In the gearbox of a floor-cleaning roller, an intermediate gear takes the drive from the motor's pinion to the output gear. All teeth have module 0.8 and a 20 degree pressure angle. Heights are from the gearbox floor.
- Motor pinion: sintered steel, 12 teeth, profile shift +0.3, at 4.8 to 8.5 mm, 20 mm away.
- Output gear: acetal, 30 teeth, shift -0.3, at 0.4 to 4.4 mm, 18 mm away.
- It turns on a fixed 2.5 mm steel pin, between the floor and a lid at 8.7 mm.
- Speed 2,400 rpm. When the roller jams, this gear carries 0.125 N m.
- Greased once for life; fine dust may enter.
- 60,000 a year, with quiet running.

The distances settle the teeth: 2 x 20 / 0.8 - 12 = 38 for the large toothing and 2 x 18 / 0.8 - 30 = 15 for the small one. Shifts of -0.3 and +0.3 balance those of the mating gears and strengthen the small toothing.

PA6 runs well against both the steel pinion and the acetal gear. In a jam the small teeth carry 0.125 N m / 6 mm = 21 N over 4 mm of face, a bending stress of about 20 MPa.

Both toothings are moulded in one piece and lie in one mould half, so they stay concentric. A solid disc would shrink unevenly and run noisily, so the large gear has a 1.4 mm rim, a 1.8 mm web and a 6 mm hub. The pin gate sits on the sunk web, where its stub touches nothing. The gear is 8.3 mm long, which leaves 0.4 mm of end play, and its 2.6 mm bore runs on the pin.

The model, in CadQuery:

```python
"""Roller idler. z = 0 lies 2 mm below the gearbox floor, so heights here are 2 mm more than those from the floor."""

import math
import cadquery as cq

SHIFT, BACKLASH = 0.3, 0.2
ROLLER_STAGES = [(0.8, 12, 38), (0.8, 15, 30)]
ROLLER_IDLER_WEB = (6, 8.8)
LEAD_IN = 0.3


def polar(r, angle):
    return r * math.cos(math.radians(angle)), r * math.sin(math.radians(angle))


def turned(points):
    """A revolve of (r, z) points about the Z axis."""
    return cq.Workplane("XZ").polyline(points).close().revolve(360, (0, 0, 0), (0, 1, 0))


def bore(d, mouth, floor):
    """A plain bore with its lead-in."""
    way = math.copysign(LEAD_IN, floor - mouth)
    return turned([(0, mouth), (d / 2 + LEAD_IN, mouth), (d / 2, mouth + way), (d / 2, floor), (0, floor)])


def teeth(module, count, shift, z):
    """The outline of an involute spur gear with a tooth on +x."""
    pressure = math.radians(20)
    pitch = module * count / 2
    base, root = pitch * math.cos(pressure), pitch + module * (shift - 1.25)
    tip = pitch + module * (shift + 1)
    middle = (base + tip) / 2

    def involute(r):
        a = math.acos(min(base / r, 1))
        return math.tan(a) - a

    def half(r):
        return math.degrees(
            (math.pi / 2 + 2 * shift * math.tan(pressure) - BACKLASH / 2) / count + involute(pitch) - involute(r)
        )

    outline = cq.Workplane("XY", origin=(0, 0, z)).moveTo(*polar(root, -half(base)))
    for k in range(count):
        at = 360 * k / count
        outline = (
            outline.lineTo(*polar(base, at - half(base)))
            .threePointArc(polar(middle, at - half(middle)), polar(tip, at - half(tip)))
            .lineTo(*polar(tip, at + half(tip)))
            .threePointArc(polar(middle, at + half(middle)), polar(base, at + half(base)))
            .lineTo(*polar(root, at + half(base)))
        )
        if k < count - 1:
            outline = outline.lineTo(*polar(root, at + 360 / count - half(base)))
    return outline.close()


def pinion(stage, z0, z1):
    return teeth(stage[0], stage[1], SHIFT, z0).extrude(z1 - z0)


def gearwheel(stage, z0, z1):
    return teeth(stage[0], stage[2], -SHIFT, z0).extrude(z1 - z0)


def relief(stage, face, web):
    """The recess that leaves a gear its rim, web and hub."""
    hub_d, floor = web
    r = stage[0] * (stage[2] / 2 - 1.55) - 1.4
    return turned([(hub_d / 2, face), (r, face), (r - 0.1, floor), (hub_d / 2 + 0.1, floor)])


result = (
    pinion(ROLLER_STAGES[1], 2.2, 7)
    .union(gearwheel(ROLLER_STAGES[0], 7, 10.5))
    .cut(bore(2.6, 2.2, 10.5))
    .cut(relief(ROLLER_STAGES[0], 10.5, ROLLER_IDLER_WEB))
)
```
